The rear wall of our arm's turret has a round window, 64.6 mm across and 4 mm deep, through which a drive belt is fitted. We need one cover for it that comes off for service.

Measure from the window's centre and the wall's outer face. The belt pulley turns 7 mm inside that face. Seen from inside the turret, the wall's two M3 threads lie at radius 38.5 mm, 75° and 132° clockwise from the right.

A 14 mm braided cable sleeve also runs up across the cover, its middle 10 mm off the wall. It has to be held 22 mm below the centre with a 2.5 mm cable tie, because it bends there each time the arm swings. No belt load reaches the cover, only the tug of the cables.

The loads are light, so a thin PETG print will do. The lid is a 72 mm disc, 2.5 mm thick, which overlaps the window by 3.7 mm all round. A 64 mm spigot, 1.5 mm deep, centres it in the window and stays 5.5 mm clear of the pulley. Two 8 mm wide ears reach out to the screws, so the disc itself needn't grow.

For the sleeve I stand a lug on the outside: a plate 3 mm thick and 12 mm wide beside the cable, with two slots and a rounded bridge between them. The tie pulls the sleeve against the lug and the cable's tug goes into the lid, not into the plugs further on. The part is printed on its spigot with the lug upward, and the disc's overhanging rim is supported.

CAD program (CadQuery, mm):

```python
"""Belt lid.

The origin lies on the window's axis, 30 mm inside the wall's outer face; y is up and z points into the turret, so the lug stands toward -z.
"""

import math
import cadquery as cq

CLEAR = {3: 3.4, 4: 4.5}
SLEEVE_D = 14
TIE_W = 2.5
TIE_GRIP = 6
TIE_BUMP = 3
DRUM_R = 36
FAR_Z = -30
CAVITY_R = 32.3
LID_T, LID_SPIGOT, LID_SCREW_R = 2.5, 1.5, 38.5
ANCHOR = (12, 18)                         # lugs to which the forearm's harness is tied: along the sleeve, across it
LID_TIE = cq.Plane(origin=(0, -22, FAR_Z - LID_T - SLEEVE_D / 2 - 0.5), xDir=(0, 0, -1), normal=(0, 1, 0))
LID_SCREW_ANGLES = (-75, -132)


def journal(d, root, end, lead=0.5):
    """A peg with a lead-in chamfer."""
    return (
        cq.Workplane("XY", origin=(0, 0, root))
        .circle(d / 2)
        .extrude(end - root)
        .faces(">Z" if end > root else "<Z")
        .chamfer(lead)
    )


def tie_slots(at, half=SLEEVE_D / 2 + 0.3):
    """Two slots for a cable tie, with a rounded bridge between them."""
    top, side = TIE_GRIP + TIE_BUMP, TIE_W / 2 + 0.35
    return (
        cq.Workplane(at)
        .moveTo(TIE_BUMP, 0)
        .lineTo(half, 0)
        .lineTo(half, top + 5)
        .lineTo(-half, top + 5)
        .lineTo(-half, 0)
        .lineTo(-TIE_BUMP, 0)
        .lineTo(-TIE_BUMP, TIE_GRIP)
        .threePointArc((0, top), (TIE_BUMP, TIE_GRIP))
        .close()
        .extrude(side, both=True)
    )


def tie_lug(at, width, length):
    """A plate beside the sleeve, with the slots for its tie."""
    return (
        cq.Workplane(at)
        .center(0, TIE_GRIP + TIE_BUMP / 2)
        .rect(width, TIE_BUMP)
        .extrude(length / 2, both=True)
        .cut(tie_slots(at, half=5.2))
    )


lid = journal(2 * DRUM_R, FAR_Z, FAR_Z - LID_T)
for angle in LID_SCREW_ANGLES:
    ear = (
        cq.Workplane("XY", origin=(0, 0, FAR_Z))
        .transformed(rotate=(0, 0, angle))
        .center(LID_SCREW_R / 2, 0)
        .slot2D(LID_SCREW_R + 8, 8)
        .extrude(-LID_T)
    )
    lid = lid.union(ear)
lid = lid.union(journal(2 * CAVITY_R - 0.6, FAR_Z, FAR_Z + LID_SPIGOT))
lid = lid.union(tie_lug(LID_TIE, ANCHOR[1], ANCHOR[0]))

# Clearance holes
screws = [
    (LID_SCREW_R * math.cos(math.radians(angle)), LID_SCREW_R * math.sin(math.radians(angle)))
    for angle in LID_SCREW_ANGLES
]
lid = lid.cut(
    cq.Workplane("XY", origin=(0, 0, FAR_Z + 1))
    .pushPoints(screws)
    .circle(CLEAR[3] / 2)
    .extrude(-(LID_T + 1.5))
)

result = lid
```
